On the outside of a toy robot's left forearm goes a black armour plate that frames a white panel of the arm. In mm from the elbow, with x along the forearm, y outward from the arm's middle seam and z up, the arm bulges to y 14.8 near x 16 and narrows to about 12.6 at x 50. The white panel fills x -11 to 44, z -12 to 11, and its crowned face rises to about y 18. Two 2.3 × 6.5 tapping screws come from inside the arm at (x, z) = (-5, 6.6) and (20, 11.5), through floors whose outer faces are at y 9.5 and 8.5, each at the bottom of a round socket 5 wide that opens outward. Nothing may stand out beyond y 28, and the plate takes the first knock when the toy falls on its side. 100,000 a year.

The screws come from inside the arm, so the plate carries two blind posts that reach in to the arm's floors and take the screws from behind. I mould it in ABS, tough enough for knocks, with the crowned outer face in one half of the mould and rim, posts and window in the other.

The face stands at about y 18 at most, well inside the limit. It is a 1.2 skin with a rim up to 4.5 deep round the outside, which stiffens it and hides its edge. Where the rim meets the arm it is cut to the arm's own shape with a gap of 0.25, so the plate rests on its posts and not on the curved shell. The window is open, and the arm's panel comes up through it. The pilot holes are 5.5 deep, and the inside corners between skin and rim are rounded. The roots of the posts are still sharp; they need a round of 0.3 before the mould is cut, and no more, for the window's edge passes close by one of them.

The part in build123d (millimetres):

```python
"""Guard left.

The origin lies on the shoulder's axis, in the arm's middle seam, 35 above the elbow.
FOREARM carries sizes taken from the elbow into this frame, tipped 8 degrees so that the forearm's x dips.
"""

import math
from functools import cache
from build123d import *

WALL = 1.5
THIN = 1.4  # the rim's wall, and the inset of the skin, which its crown leaves about 1.2 thick
DRAFT = 1
PIN_DRAFT = 0.6
LEAD_IN = 0.3
COVE = WALL / 2
FAR = 150
PILOT_D = 1.9
POST_D = 4.8
PLAN, FRONT, SIDE = Plane.XY, Plane.YZ, Plane.XZ
RIGHT = (0, -1, 0)


def slope(degrees):
    return math.tan(math.radians(degrees))


def flipped(outline, axis=0):
    """The outline with its first (0) or second (1) coordinate turned round."""
    return [(*((-u, v) if axis == 0 else (u, -v)), *crown) for u, v, *crown in outline]


def mirrored(half, crowns=(), axis=0):
    """A whole outline from one half. crowns: of the side that first crosses the middle, of each side between, and of the last crossing."""
    crowns = crowns or [0] * (len(half) + 1)
    near = [(*corner, crown) for corner, crown in zip(half, crowns[1:])]
    far = flipped([(*corner, crown) for corner, crown in zip(half, crowns)], axis)[::-1]
    return (near if half[-1][axis] else near[:-1]) + (far if half[0][axis] else far[:-1])


def sides(outline):
    """Start, end, crown and outward normal of each side."""
    points = [Vector(*corner[:2]) for corner in outline]
    pairs = list(zip(points, points[1:] + points[:1]))
    out = Vector(0, 0, math.copysign(1, sum(a.cross(b).Z for a, b in pairs)))
    return [(a, b, corner[2] if len(corner) > 2 else 0, (b - a).cross(out).normalized()) for (a, b), corner in zip(pairs, outline)]


def shrunk(outline, steps):
    """The outline with its sides moved inward, all by one step or each by its own."""
    rim = sides(outline)
    steps = steps if isinstance(steps, list) else [steps] * len(rim)
    lean = lambda a, b, crown, normal, end: (normal + (b - a).normalized() * end * math.tan(2 * math.atan(2 * crown / (b - a).length))).normalized()
    points = []
    for k, side in enumerate(rim):
        m, n = lean(*rim[k - 1], 1), lean(*side, -1)
        sine = m.cross(n).Z
        if abs(sine) < 0.3:
            points.append(side[0] - (m + n) * ((steps[k - 1] + steps[k]) / 2 / (1 + m.dot(n))))
        else:
            points.append(side[0] - Vector(steps[k - 1] * n.Y - steps[k] * m.Y, steps[k] * m.X - steps[k - 1] * n.X) / sine)
    return [(p.X, p.Y, crown * (q - p).length / (b - a).length) for p, q, (a, b, crown, _) in zip(points, points[1:] + points[:1], rim)]


def section(plane, outline):
    at = plane.from_local_coords
    return Face(Wire([Edge.make_three_point_arc(at(a), at((a + b) / 2 + normal * crown), at(b)) if crown else Edge.make_line(at(a), at(b)) for a, b, crown, normal in sides(outline)]))


def lofted(plane, rows, inset=0, ruled=True):
    """A body through rows; ruled leaves a crease at each row."""
    sections = []
    for k, (height, outline) in enumerate(rows):
        (low, below), (high, above) = rows[max(k - 1, 0)], rows[min(k + 1, len(rows) - 1)]
        leans = [(q[0] + q[1] - p[0] - p[1]).dot(own[3]) / 2 / (high - low) for own, p, q in zip(sides(outline), sides(below), sides(above))]
        sections.append(section(plane.offset(height), shrunk(outline, [inset * math.hypot(1, lean) for lean in leans])))
    with BuildPart() as body:
        loft(sections, ruled=ruled)
    return body.part


def prism(plane, outline, start=-FAR, end=FAR, inset=0, draft=0, true_at=None):
    """The outline drawn from start to end, narrowing by the draft; it has its own size at start, or at true_at."""
    if not draft:
        return Solid.extrude(section(plane.offset(start), shrunk(outline, inset)), plane.z_dir * (end - start))
    past = 0 if true_at is None else abs(true_at - start)
    return lofted(plane, [(start, shrunk(outline, inset - past * slope(draft))), (end, shrunk(outline, inset + (abs(end - start) - past) * slope(draft)))])


def keeled(plane, outline, reach, inset=0, draft=DRAFT):
    """The outline drawn both ways from a parting plane, where it is widest."""
    far = shrunk(outline, inset + reach * slope(draft))
    return lofted(plane, [(-reach, far), (0, shrunk(outline, inset)), (reach, far)])


def turned(plane, outline, inset=0):
    """The outline (radius, height) revolved about the plane's normal."""
    return Solid.revolve(section(SIDE, shrunk(outline, inset) if inset else outline), 360, Axis.Z).moved(Location(plane))


def facing(point, way):
    return Plane(origin=point, z_dir=way)


def carried(place, plane):
    return Plane(place * plane.location)


def corners(body, hollow):
    """The edges in which two faces meet sharply: the inside corners if hollow, else the outside edges."""
    faces = {}
    for face in body.faces():
        for edge in face.edges():
            faces.setdefault(edge, []).append(face)
    normals = {edge: [face.normal_at(edge @ 0.5) for face in pair] for edge, pair in faces.items() if len(pair) == 2 and edge.length > 0.2}
    return [edge for edge, (m, n) in normals.items() if m.get_angle(n) > 50 and (m.cross(n).dot(edge % 0.5) < 0) == hollow]


def eased(room, radius=COVE):
    """A room with all its edges rounded, so that the walls round it meet in coves."""
    return room.fillet(radius, corners(room, hollow=False))


def post(seat, grip=WALL, length=45):
    tip = POST_D / 2
    return turned(seat, [(0, -grip), (tip - LEAD_IN, -grip), (tip, -grip - LEAD_IN), (tip + length * slope(PIN_DRAFT), -grip - length), (0, -grip - length)])


def pilot(seat, depth, grip=WALL):
    return turned(seat, [(0, -grip), (PILOT_D / 2 + LEAD_IN, -grip), (PILOT_D / 2, -grip - LEAD_IN), (PILOT_D / 2 - depth * slope(PIN_DRAFT), -grip - depth), (0, -grip - depth)])


ELBOW_DROP, FOREARM_TILT = 35, 8
FOREARM = Location((0, 0, -ELBOW_DROP), (0, FOREARM_TILT, 0))
ALONG, BESIDE = carried(FOREARM, FRONT), carried(FOREARM, SIDE)  # across the forearm, and its side view
UPPER_ARM = [(z, [(x, 0, 0.4), (u, out, 2), (-u, out, 0.4), (-x, 0, 0.4), (-u, inner, 2), (u, inner, 0.4)]) for z, x, u, out, inner in (
    (-56, 13, 10.5, 10, -10), (-32, 13.5, 11, 11.5, -12), (-20, 12.5, 10.5, 11, -11), (-10, 13.5, 10.3, 10.2, -11.5), (0, 13.5, 10.3, 9, -11.5), (17, 13.5, 10.3, 2, -11.5))]
UPPER_ARM_SIDE = [(6, 14.5), (-6, 14.5), (-16, 4), (-16, -31, 1.5), (4, -51), (16, -52), (16, 4)]


def forearm_row(x, half, top, bottom):
    return x, mirrored([(0, top), (0.6 * half, top - 0.2 * half), (half, 0.3 * top), (half - 0.5, 0.4 * bottom), (0.55 * half, bottom + 0.13 * half), (0, bottom)], (0, 0.3, 0.5, 0.5, 0.6, 0.3, 0))


GAUNTLET = [forearm_row(*row) for row in ((2, 13.5, 14, -15), (16, 14.5, 18, -16.5), (30, 14, 17.5, -15.5), (50, 11.5, 11.5, -13))]
CUFF = [forearm_row(*row) for row in ((46, 12, 12.5, -13), (51, 12.5, 12, -12.5), (58, 13, 12.5, -15))]
CUFF_SIDE = [(47, 20), (44, -20), (53.5, -20), (57, 20)]
GUARD = [(-25, 4), (-22.5, 7.5), (-9, 10), (3.5, 15.5, 2), (50.5, 7.5), (48.5, -8), (8, -16.5, 3)]
GUARD_WINDOW = [(-11, 2.5, -1), (1, 5.5), (9, 11), (43, 3.5), (44.5, 0), (43.5, -3.5), (6.5, -12, 2)]
GUARD_FACE = [(x, [(-5, 24), (y - 8.5, 24, 8.5), (y - 8.5, -24), (-5, -24)]) for x, y in ((-30, 17.5), (12, 18), (54, 14.5))]
GUARD_RIM, GUARD_GAP = 4.5, 0.25


def on_forearm(x, y, z):
    return (FOREARM * Location((x, y, z))).position


GUARD_SEATS = [facing(on_forearm(x, y, z), RIGHT) for x, y, z in ((-5, 8, 6.6), (20, 7, 11.5))]


@cache
def gauntlet(inset):
    return lofted(ALONG, GAUNTLET, inset, ruled=False)


@cache
def guard_face(inset):
    return lofted(ALONG, GUARD_FACE, inset, ruled=False)


def upper_arm(inset):
    return lofted(PLAN, UPPER_ARM, inset) & keeled(SIDE, UPPER_ARM_SIDE, 18, inset, 3)


def cuff(inset):
    return lofted(ALONG, CUFF, inset) & keeled(BESIDE, CUFF_SIDE, 15, inset)


@cache
def make_guard_left():
    with BuildPart() as guard:
        add(prism(BESIDE, GUARD, -2, -22, 0, -DRAFT, -14) & guard_face(0))
        add(eased(prism(BESIDE, GUARD, 0, -22, THIN, DRAFT, -14) & guard_face(THIN)), mode=Mode.SUBTRACT)
        add(guard_face(GUARD_RIM), mode=Mode.SUBTRACT)
        for body in (gauntlet, upper_arm, cuff):
            add(body(-GUARD_GAP), mode=Mode.SUBTRACT)
        add([post(seat, length=10) & guard_face(THIN / 2) for seat in GUARD_SEATS])
        add([prism(BESIDE, GUARD_WINDOW, -3, -20, 0, DRAFT, -16), *(pilot(seat, 5.5) for seat in GUARD_SEATS)], mode=Mode.SUBTRACT)
    return guard.part


result = make_guard_left()
```
